In a stator slot, two coils of different phases lie side by side at 200 V. Each coil side needs insulation from the steel and from its neighbour.

Take the motor axis as datum, with the tooth along +x. The steel runs from the back of the tip at (35.3, 7.8) to (37, 5.5), along the flank to (51.5, 5.5), then along the yoke at x = 51.5. The slot's middle is the line at 15 degrees. The coil side lies between x = 37.6 and 51.2 and stays 1.2 mm off that line.

The stack is 72 mm long. Live metal must keep 2.6 mm of creepage at its ends. Beyond them the end turns of neighbouring coils still face each other. The coil is wound straight onto the tooth, so the slot side must be open until then. Varnish follows. We use 480,000 a year.

One piece does both jobs: a 0.25 mm PET film faced with aramid paper, cut flat on a steel-rule die and folded hot. Separate liners and phase strips would double the handling for each coil.

The film follows the back of the tip, the flank and the yoke. It reaches 0.8 mm past the tip's corner, so no wire can touch the edge. Its last panel is a flap, which stands open for winding and is then folded over the coil, 0.05 mm short of the slot's middle. The neighbour's flap lies against it, so two films part the phases.

Along the tip and the flank the film is 77.2 mm long, which gives the 2.6 mm at each end. The flap and most of the yoke's panel are 88 mm long and stand out 8 mm at each end, to part the end turns as well. The folds have an inside radius of one film thickness.

CAD program (build123d, mm):

```python
"""Slot liner. One film wraps a whole coil side and overhangs the stack; its longer flap parts the phases as far as the end turns."""

from math import radians, sin, tan
from build123d import *

TEETH = 12
SHEET = 0.5
SHEETS = 144
STACK_L, TOOTH_ANGLE = SHEETS * SHEET, 360 / TEETH
TOOTH_W, TOOTH_FROM, YOKE_FROM, TIP_W, TIP_BACK = 11, 37, 51.5, 15.6, 35.3
CREEPAGE = 2.6  # from live metal to earth and between phases
FILM, FILM_LIP, FLAP_FROM, FLAP_PLAY, FLAP_OVER, FLAP_STEP = 0.25, 0.8, 36.2, 0.05, 8, 1.5  # slot liner


def lean(depth, draft):
    return depth * tan(radians(draft))


def rounded_corner(before, corner, after):
    """Start, middle and end of the arc that rounds a corner; the corner itself if it is sharp."""
    c = Vector(corner[:2])
    if len(corner) == 2:
        return [c]
    u, v = (Vector(before[:2]) - c).normalized(), (Vector(after[:2]) - c).normalized()
    half, r = radians(u.get_angle(v) / 2), corner[2]
    return [c + u * (r / tan(half)), c + (u + v).normalized() * (r / sin(half) - r), c + v * (r / tan(half))]


def outline(points, plane=Plane.XY):
    """A closed outline; a third number rounds that corner."""
    corners = [rounded_corner(points[k - 1], p, points[(k + 1) % len(points)]) for k, p in enumerate(points)]
    edges = []
    for last, corner in zip(corners[-1:] + corners, corners):
        edges += [Edge.make_line(last[-1], corner[0]), *([Edge.make_three_point_arc(*corner)] if len(corner) > 1 else [])]
    with BuildSketch(plane) as sketch:
        make_face(edges)
    return sketch.sketch


def folded(path, t, r, plane=Plane.XY):
    """The section of a bent sheet: path is one face, the other lies t to its left, and r is the bends' inside radius."""
    ways = [(Vector(b) - Vector(a)).normalized() for a, b in zip(path, path[1:])]
    near, far = [], []
    for p, u, v in zip(path, ways[:1] + ways, ways + ways[-1:]):
        q = Vector(p) + (u + v).rotate(Axis.Z, 90) * (t / (1 + u.dot(v)))
        radii = ([], []) if u == v else ([r + t], [r]) if u.cross(v).Z > 0 else ([r], [r + t])
        near.append((*p, *radii[0]))
        far.append((q.X, q.Y, *radii[1]))
    return outline(near + far[::-1], plane)


def liner_path():
    """The slot liner's outer face: along the back of the tip, the flank and the yoke, then folded down the middle of the slot."""
    root, back = Vector(TOOTH_FROM, TOOTH_W / 2), Vector(TIP_BACK, TIP_W / 2)
    lip = back + (back - root).normalized() * FILM_LIP
    flap = [(x, lean(x, TOOTH_ANGLE / 2) - FLAP_PLAY) for x in (YOKE_FROM, FLAP_FROM)]
    return [(lip.X, lip.Y), (root.X, root.Y), (YOKE_FROM, TOOTH_W / 2), *flap]


path = liner_path()
with BuildPart() as film:
    extrude(folded(path, FILM, FILM), amount=STACK_L / 2 + CREEPAGE, both=True)
    extrude(folded([(YOKE_FROM, TOOTH_W / 2 + FLAP_STEP), *path[-2:]], FILM, FILM), amount=STACK_L / 2 + FLAP_OVER, both=True)

result = film.part
```
